The camera on our drone tilts in a fork, and its housing is split upright through the tilt axis. Your part is the rear half. It must close the housing, keep the camera module from moving back and let its cable out.

Positions are from the tilt axis at the middle of the housing.
- Front half: 26.2 mm wide and 17.2 high at the joint. It has screw bosses 9.2 either side, 5.2 down, with pilots for 1.4 mm screws. It also has half of each 5 mm trunnion, ending 14.5 out, of a 7 mm collar round each, ending 13.3 out, and of a 4.4 mm slotted spring post, to 17.6 on the left. The post's 0.5 mm slot lies in the joint, half in each half, from 14.65 out.
- Module: it is glued to the front half; its back is 2.5 behind the axis. The flat cable's plug needs an opening of 7.6 x 2.6 mm.
- Fork: cheeks 26.8 apart; rear wall 15.5 behind the axis.

The housing turns 90°, nose down, without touching. Make 100,000 a year possible.

Because the housing turns, the limit at the rear is a radius and not a depth. I make this half 12 mm deep and bevel its rear edges by 3 mm. The farthest point is the lower edge of a short ring, 0.8 mm proud, below the cable's slot. It swings at 15.0 mm and passes the fork's wall with 0.5 mm to spare.

The slot is 7.6 x 2.6 mm, so the cable's plug goes through and the camera, with the front half that it is glued to, can be changed without cutting the cable.

A 2 mm post reaches forward from the rear wall to the module's back, so closing the housing also stops the module from backing out.

The screws enter from behind in 3.2 mm wells that end 1 mm short of the joint, which suits short screws and hides their heads. The half trunnions, collars and spring post complete those of the front. It is ABS, moulded with 1 mm walls and opened along the camera's line of sight.

CAD program (CadQuery, mm):

```python
"""Camera back."""

import math
import cadquery as cq

WALL = 1.0
DRAFT, RIB_DRAFT = 2, 0.75
GAP = 0.1
LEAD_IN = 0.3
CLEAR = 1.6
WELL, WELL_BOSS = 3.2, 5.2
SLOT_X = 13.4
CRANK_X = 14.5
TRUNNION = 5
TRUNNION_COLLAR = 7
SPRING_X = -14.9
SPRING_POST = (4.4, -17.6, 0.5)
RIBBON_SLOT = (7.6, 2.6)
CAMERA_X, CAMERA_HALF, CAMERA_EDGE, CAMERA_BACK = 13.1, 8.6, 3, 12
CAMERA_SCREWS, HOOD_D = [(-9.2, -5.2), (9.2, -5.2)], 6.4
HOOD = (0, HOOD_D / 2 + 0.6 - CAMERA_HALF)
RIBBON_Z = -2.2
CAMERA_BLOCK = (8.5, 4.5)
CAMERA_SEAT = 2


def slope(degrees):
    return math.tan(math.radians(degrees))


def both(half):
    """The corners of a symmetric outline from those of its right half."""
    return [*half, *((-x, y) for x, y in reversed(half))]


def rect(x0, x1, y0, y1):
    return [(x0, y0), (x1, y0), (x1, y1), (x0, y1)]


def centred(x, y, long, wide):
    return rect(x - long / 2, x + long / 2, y - wide / 2, y + wide / 2)


def outline(corners, radius, z, inset):
    """A wire through counterclockwise corners, rounded and moved in by inset, at depth z behind the joint."""
    points = [cq.Vector(x, y) for x, y in corners]
    radius = max(radius - inset, 0.25)
    bends = []
    for k, point in enumerate(points):
        a = (point - points[k - 1]).normalized()
        b = (points[(k + 1) % len(points)] - point).normalized()
        tip = point + cq.Vector(-a.y - b.y, a.x + b.x) * (inset / (1 + a.dot(b)))
        reach = radius * math.tan(a.getAngle(b) / 2)
        start, end = tip - a * reach, tip + b * reach
        bends.append(((start.x, start.y), (end.x, end.y)))
    wire = cq.Workplane("XZ", origin=(0, -z, 0)).moveTo(*bends[-1][1])
    for start, end in bends:
        wire = wire.lineTo(*start).tangentArcPoint(end, relative=False)
    return wire.close().val()


def stack(corners, radius, levels):
    """One outline lofted through levels (z, inset)."""
    wires = [outline(corners, radius, z, inset) for z, inset in levels]
    return cq.Workplane(obj=cq.Solid.makeLoft(wires, True))


def drafted(corners, radius, z0, z1, draft=DRAFT):
    """An outline at z0, run to z1 and narrowing by the draft (widening, if that is negative)."""
    return stack(corners, radius, [(z0, 0), (z1, abs(z1 - z0) * slope(draft))])


def peg(place, d, z0, z1, draft=RIB_DRAFT):
    """A round boss or cored hole, d across at z0 and narrowing to z1 by the draft."""
    x, y = place
    deep = z1 - z0
    return cq.Workplane(
        obj=cq.Solid.makeCone(d / 2, d / 2 - deep * slope(draft), deep, cq.Vector(x, -z0, y), cq.Vector(0, -1, 0))
    )


def camera_plan():
    x, z, e = CAMERA_X, CAMERA_HALF, CAMERA_EDGE
    return both([(x - e, -z), (x, e - z), (x, z - e), (x - e, z)])


def camera_body(wall=0):
    """The back half of the camera's housing; with wall, the room inside."""
    deep, edge = CAMERA_BACK - 0.15 * wall, CAMERA_EDGE
    lean = (deep - edge) * slope(DRAFT)
    return stack(
        camera_plan(),
        1.5,
        [(-wall, wall), (deep - edge - 0.45 * wall, wall + lean), (deep - wall, lean + edge + 0.45 * wall)],
    )


def post_slot():
    """For the spring's inner leg, in the camera's seam."""
    post, end, wide = SPRING_POST
    start = SPRING_X + wide / 2
    return cq.Workplane("YZ", origin=(start, 0, 0)).rect(wide, 2 * post).extrude(end - 1 - start)


def camera_half():
    """With half of each trunnion, and of the spring's slotted post."""
    post, end, _ = SPRING_POST
    behind = cq.Workplane("XZ").rect(4 * CRANK_X, 4 * CAMERA_HALF).extrude(2 * CAMERA_BACK)
    return (
        camera_body()
        .union(cq.Workplane("YZ").circle(TRUNNION_COLLAR / 2).extrude(SLOT_X - GAP, both=True))
        .union(cq.Workplane("YZ").circle(TRUNNION / 2).extrude(CRANK_X, both=True))
        .union(cq.Workplane("YZ").circle(post / 2).extrude(end).faces("<X").chamfer(LEAD_IN))
        .cut(post_slot())
        .intersect(behind)
        .cut(camera_body(WALL))
    )


def camera_bosses(d):
    """The screws' bosses, run into the lower corners."""
    bosses = cq.Workplane("XZ")
    for x, z in CAMERA_SCREWS:
        x0, x1 = sorted((x - math.copysign(d / 2, x), 2 * x))
        boss = drafted(rect(x0, x1, 2 * z, z + d / 2), d / 2 - GAP, 0, CAMERA_BACK, -RIB_DRAFT)
        bosses = bosses.add(boss.intersect(camera_body(WALL / 2)))
    return bosses


def camera_hood():
    """The arch under the flat cable's slot."""
    return peg(HOOD, HOOD_D, CAMERA_BACK - CAMERA_EDGE - 0.5, CAMERA_BACK + 0.8, DRAFT).cut(camera_body(WALL))


def ribbon_slot():
    """Through the back wall and the hood's crown."""
    return drafted(centred(0, RIBBON_Z, *RIBBON_SLOT), 0.5, CAMERA_BACK + 1, CAMERA_BACK - 2, -DRAFT)


back = (
    camera_half()
    .union(camera_hood())
    .cut(peg(HOOD, HOOD_D - 2 * WALL, CAMERA_BACK - CAMERA_EDGE - 1, CAMERA_BACK + 1, DRAFT))
    .cut(ribbon_slot())
    .union(peg((0, 2), 2, CAMERA_BLOCK[1] - CAMERA_SEAT, CAMERA_BACK - 0.7, -RIB_DRAFT))  # bears on the camera module
)
for boss in camera_bosses(WELL_BOSS).vals():
    back = back.union(cq.Workplane(obj=boss))

# counterbores up to a wall short of the joint face, and the screws' holes
for screw in CAMERA_SCREWS:
    back = back.cut(peg(screw, WELL, WALL, CAMERA_BACK + 1, -RIB_DRAFT))
back = back.cut(
    cq.Workplane("XZ", origin=(0, GAP, 0)).pushPoints(CAMERA_SCREWS).circle(CLEAR / 2).extrude(GAP + 2 * WALL)
)

result = back
```
